To serve two guests from one cabin, a delivery robot needs an upright partition that staff pull out by hand towards the doors when a large order comes; 600 a year. From the liner's front edge and mid height, its grooves are 5 mm wide and 5 deep with their bottoms 147.1 mm up and down, the rear wall lies 477.5 mm back and leans forward by 3 degrees towards floor and roof, with 37.5 mm corners, and the shut doors' inner face lies 37.9 mm ahead, with fittings beyond 140 mm up and down. Goods may press sideways with 30 N in a turn, and a guest must not reach round the front.

A flat sheet does all of the job but one, keeping itself in against a guest's pull: 4 mm ABS, laser-cut, running loosely in the 5 mm grooves. It is 293 mm high, 1 mm less than the space between the groove bottoms, so it slides without jamming.

As a strip 430 mm wide between the grooves, it bows about 3 mm under 30 N at mid height, too little to pull its edges out.

The rear edge follows the wall's lean both ways, and its 40 mm corners clear the liner's 37.5. In front, a nose 270 mm high runs 35 mm past the liner and stops 2.9 mm short of the doors, which leaves no way round for a hand as long as the sheet stays in. It stays clear of the door fittings above and below.

A 25 mm hole on the line of the liner's front edge takes a finger for pulling it out.

A guest whose door is open can use that hole too, so the other door, still shut, has to keep the sheet in. Its edge stands 0.75 mm from the cabin's middle and would lap a bare 4 mm nose by only 1.25 mm, while the sheet can shift 0.5 mm in its grooves and the liner 1 mm in the cabin. So the nose has a strip of 8 mm ABS, 10 mm wide and 260 mm high, bonded to each face along its front edge. At 20 mm thick, that edge laps either door by 9.25 mm, and by 7.75 mm at worst. If the guest also pulls it sideways with 50 N, it bows by less than 4 mm, which leaves over 3 mm. Strips of 4 mm would lap by 3.75 mm at worst, and the same pull would bow the edge further than that.

The model, in FreeCAD:

```python
"""Divider. Lies flat: x from the doors to the rear, y up. The origin is at mid height, 229 mm behind the liner's front edge."""

import math
import FreeCAD as App
import Part
from FreeCAD import Vector

PLATE_IN = 158
LINER_FRONT = -229
LINER_REAR = 251
LINER_BLEND = 40
LINER_DRAFT = 3
LINER_WALL = 2.5
LINER_PLAY = 0.8
GUIDE_WEB = 8
DIVIDER_T, DIVIDER_PLAY, DIVIDER_NOSE, DIVIDER_NOSE_HALF, FINGER_HOLE = 4, 1, -264, 135, 25
NOSE_STRIP_W, NOSE_STRIP_H, NOSE_STRIP_T = 10, 260, 8  # bonded to each face, so that one shut door keeps the divider in
LINER_H = PLATE_IN - LINER_PLAY / 2


def sind(angle):
    return math.sin(math.radians(angle))


def cosd(angle):
    return math.cos(math.radians(angle))


half = LINER_H - LINER_WALL - GUIDE_WEB
rear = LINER_REAR - LINER_WALL / cosd(LINER_DRAFT) - 0.1
lean = half * sind(LINER_DRAFT) / cosd(LINER_DRAFT)

outline = [
    (LINER_FRONT, -half),
    (rear - lean, -half),
    (rear, 0),
    (rear - lean, half - DIVIDER_PLAY),
    (LINER_FRONT, half - DIVIDER_PLAY),
    (LINER_FRONT, DIVIDER_NOSE_HALF),
    (DIVIDER_NOSE, DIVIDER_NOSE_HALF),
    (DIVIDER_NOSE, -DIVIDER_NOSE_HALF),
    (LINER_FRONT, -DIVIDER_NOSE_HALF),
]
points = [Vector(x, y, -DIVIDER_T / 2) for x, y in outline]
divider = Part.Face(Part.makePolygon(points + points[:1])).extrude(Vector(0, 0, DIVIDER_T))

# upright edges at the corners of the outline
corners = [e for e in divider.Edges if e.BoundBox.ZLength > DIVIDER_T / 2]
divider = divider.makeFillet(LINER_BLEND, [e for e in corners if e.CenterOfMass.x > 0 and abs(e.CenterOfMass.y) > 1])
corners = [e for e in divider.Edges if e.BoundBox.ZLength > DIVIDER_T / 2]
divider = divider.makeFillet(5, [e for e in corners if e.CenterOfMass.x < 0])

divider = divider.cut(Part.makeCylinder(FINGER_HOLE / 2, DIVIDER_T + 2, Vector(LINER_FRONT, 0, -DIVIDER_T / 2 - 1)))

# both strips, with the sheet between them
strips = Part.makeBox(
    NOSE_STRIP_W,
    NOSE_STRIP_H,
    DIVIDER_T + 2 * NOSE_STRIP_T,
    Vector(DIVIDER_NOSE, -NOSE_STRIP_H / 2, -DIVIDER_T / 2 - NOSE_STRIP_T),
)

result = divider.fuse(strips).removeSplitter()
Part.show(result)
```
